An incubator's culture chamber, 514 mm wide and 610 mm high inside, is made up of two halves and a back, and the lower half holds humid air at 37 °C in use and dry air at 145 °C in cleaning. From the cabinet's front face and the inner floor, its front edge stands 6 mm forward in a frame opening of 520 x 616 mm and takes a push-on gasket, a flange surrounds it 5.5 mm back, the back's rim with 35 mm inside corners meets it 499 mm back, and the upper half meets it 305 mm up, where foil heaters are glued across the seam. Shelf studs with 27 mm feet sit on both walls 43 and 463 mm back and 55 mm up, the front ones with about 80 N each, and two legs stand below, 480 mm back and 213 mm to each side, in cut-outs of a heater 440 mm wide; 1,000 a year, wiped with ethanol.

Condensate collects in this half, so I want no seam or hole in it. Floor and both lower walls are one sheet, and studs, legs and flange are welded to its surface.

The material is 304L, 1.5 mm thick. It bears water, ethanol and 145 °C, and its low carbon keeps the weld zones from corroding. The blank is laser-cut, its two corners are rolled, and it is electropolished with the welded chamber.

The corners have a 35 mm inside radius, which matches the back's rim for a butt weld and lets a cloth reach everywhere. Between them the underside stays flat for 444 mm, enough for the 440 mm heater. The studs' feet begin 41.5 mm up, so they too sit on flat metal.

The upper edges are plain: butt-welded and ground flush, they let the heaters lie flat across the seam. Outside, the sheet clears the frame by 1.5 mm. How the wall bears the studs' load is still to be tested.

The model, in OpenSCAD:

```openscad
// Chamber floor. y = 0 is the cabinet's front face, with y running back; z = 0 is the ground, 303 below the inner floor.

$fn = 192;

T = 1.5;
DOOR_BOTTOM = 232;
DOOR_TOP = 984;
MID = (DOOR_BOTTOM + DOOR_TOP) / 2;
ROOM_W = 514;
ROOM_H = 610;
ROOM_D = 525;
ROOM_R = 35;
BACK_PAN = 20;
MOUTH = -6;
WALL_X = ROOM_W / 2 + T;
WALL_Z = ROOM_H / 2 + T;
ROOM_BACK = MOUTH + ROOM_D;
eps = 0.01;

// Filled outline of the chamber's lower half, flat at the top, with round bottom corners.
module trough(wall_x, wall_z, r, top) {
    hull() {
        for (side = [-1, 1])
            translate([side * (wall_x - r), MID - wall_z + r])
                circle(r);
        translate([-wall_x, MID - wall_z + r])
            square([2 * wall_x, top - (MID - wall_z + r)]);
    }
}

translate([0, ROOM_BACK - BACK_PAN, 0])
    rotate([90, 0, 0])
        linear_extrude(ROOM_BACK - BACK_PAN - MOUTH)
            difference() {
                trough(WALL_X, WALL_Z, ROOM_R + T, MID);
                trough(WALL_X - T, WALL_Z - T, ROOM_R, MID + eps);
            }
```
